Sugar grains of up to 1.5 mm are blown up through a hollow spindle into a candy head. The spindle turns at 5,000 rpm; the tube inside it stands still. Design that tube.

Heights are from the spindle's top end, which is level with the floor of the melting dish.

- Two plain bushes in the spindle, bore 8.15 mm, at 0 to -8 and -170 to -178.
- A lid's mesh lies at +11.4. The head of its screw, 7.6 mm wide, hangs on the axis down to +9.2.
- A compression tee for 8 mm tube takes the lower end, which seats at -214.
- A set collar for 8 mm holds it up on a rubber grommet near -190.

The air stream is 25 l/min, and the grains need about 15 m/s. Rinse water follows the same way, and the upper end gets hot. Food contact. Quantity: 1,200 a year.

Bushes, collar and tee all take 8 mm tube, so the bore is the real choice. At 25 l/min a 6 mm bore gives 417,000 mm³/s over 28.3 mm², or 14.7 m/s. A 7 mm bore would drop to 10.8 m/s. The wall is therefore 1 mm.

Standard 304 tube suits food, water and the heat at the top, and its smooth surface can run in plain bushes. With 0.15 mm of play in them, it needs no machining outside.

It is sawn to 218 mm: 214 mm down to the seat in the tee and 4 mm above the dish floor. That lip keeps melt on the floor from running down the bore at rest, and 5.2 mm stays free below the head of the mesh's screw for the grains to turn outwards.

CAD program (CadQuery, mm):

```python
"""Feed tube. Only the spindle's bushes set its line: it floats in the rubber grommet on which its collar rests. The spindle's top end, from which the brief measures, is at z = 138."""

import cadquery as cq

FEED_TUBE_D = 8
FEED_TUBE = (-76, 142)

low, high = FEED_TUBE

result = (
    cq.Workplane("XY", origin=(0, 0, low))
    .circle(FEED_TUBE_D / 2)
    .circle((FEED_TUBE_D - 2) / 2)
    .extrude(high - low)
)
```
